Where a motor's power lead enters, four wires pass through a slot with sharp metal edges. This part seals the outlet block above the slot and protects the wires. Datum: the lead's axis on the motor's flat top, z up, y rearward.

- Block: 21.2 (x) by 12.4 (y), centred. Two feet, 4.2 across and 1.2 high, at x = ±7.7, rest on the motor and set the closed gap. The underside is hollow over 9.1 (x) by 10.3 (y), centred, which leaves a rim 1.05 wide at front and rear.
- Slot: 9 wide, from y = -3.3 to 2.7, through a wall 3.0 thick in the middle and 3.4 at the slot's sides, as the bore below is round; front corners R2. A joint between two housing parts crosses the top at y = 2.7. The rear part closes the slot there with a face 5.6 deep; its top slopes down at 1.5°, to 0.09 lower at y = 6.2.
- Wires: four, 1.6 diameter, side by side over 6.7. Below the slot the earth wire turns rearward; the three live ones stay 1.0 in front of the rear part's face.
- Another seal lies in the housing's next joint, from y = 6.2 to 7.0, 0.1 below the top. A rubber bush stands on the top from y = 7.0.
- IP42, 85 °C, oil mist.
- 20,000 a year.

Two jobs, sealing and edge protection, go into one NBR moulding, so neither can be forgotten in assembly. The flat part is 1.5 thick. The block's feet close the gap to 1.2, a squeeze of 20%. Behind the joint the top slopes away, and at the rear edge the gap is 1.29 and the squeeze 14%, still enough for the dripping water of IP42. It covers the block's whole footprint and so bridges the housing joint at y = 2.7.

A collar hangs 3.8 down into the slot and reaches past the wall by 0.8 in the middle and 0.4 at the slot's sides, so the wires touch rubber at the inner edge there too. At the rear it ends 1.8 above the lower edge of the second housing part, which stays bare; only the earth wire turns back under that edge. Its wall is 0.8. That leaves an opening of 7.3 x 4.3 for the row of four wires.

Two 4.2 holes let the feet through. A skirt, flared by 4 at its foot, rises round the front and sides and nests the block. The rear edge is cut flush at y = 6.2, where the next seal begins, and 0.8 short of the bush.

The collar and the skirt rule out cutting from sheet, so the part is compression moulded.

The part in CadQuery (millimetres):

```python
"""Outlet gasket. Flat under the base, with a skirt that flares round its front and sides, and a collar that keeps the cores off the edges of the frame's slot."""

import cadquery as cq

BRACKET_AT = 59
LEAD_SLOT_W, LEAD_SLOT_L, LEAD_SLOT_R = 9, 6, 2
POWER_AT = 56.3
OUTLET_W = 21.2
OUTLET_L = 12.4
OUTLET_R = 1
OUTLET_SCREW_X = 7.7
GROMMET_T, GROMMET_L = 0.8, 3.8  # the gasket's collar in the frame's slot
OUTLET_GASKET_T = 1.5
FOOT_D = 4.2
SKIRT_H, SKIRT_FLARE, SKIRT_LIP = 2.8, 4, 0.7
OUTLET_SCREWS = [(-OUTLET_SCREW_X, 0), (OUTLET_SCREW_X, 0)]


def rounded_rect(width, length, radius):
    return cq.Sketch().rect(width, length).vertices().fillet(radius)


slot, wide, long = (0, BRACKET_AT - LEAD_SLOT_L / 2 - POWER_AT, 0), LEAD_SLOT_W - 0.1, LEAD_SLOT_L - 0.1

sections = [
    rounded_rect(OUTLET_W + 2 * grow, OUTLET_L + 2 * grow, OUTLET_R + grow).moved(cq.Location(cq.Vector(0, 0, z)))
    for z, grow in ((0, SKIRT_FLARE), (0.4, SKIRT_FLARE - 0.2), (1.4, SKIRT_FLARE / 2 - 0.1), (SKIRT_H, SKIRT_LIP))
]
skirt = cq.Workplane("XY").placeSketch(*sections).loft(ruled=True)
behind = (
    cq.Workplane("XY")
    .box(2 * OUTLET_W, OUTLET_L, 4 * SKIRT_H, centered=(True, False, True))
    .translate((0, OUTLET_L / 2, 0))
)
recess = (
    cq.Workplane("XY", origin=(0, 2, OUTLET_GASKET_T))
    .placeSketch(rounded_rect(OUTLET_W, OUTLET_L + 4, OUTLET_R))
    .extrude(SKIRT_H)
)
collar = (
    cq.Workplane("XY", origin=slot)
    .placeSketch(rounded_rect(wide, long, LEAD_SLOT_R))
    .extrude(-GROMMET_L)
)
opening = (
    cq.Workplane("XY", origin=slot)
    .placeSketch(rounded_rect(wide - 2 * GROMMET_T, long - 2 * GROMMET_T, LEAD_SLOT_R - GROMMET_T))
    .extrude(GROMMET_L, both=True)
)
feet = cq.Workplane("XY").pushPoints(OUTLET_SCREWS).circle(FOOT_D / 2).extrude(GROMMET_L, both=True)

result = skirt.cut(behind).cut(recess).union(collar).cut(opening).cut(feet)
```
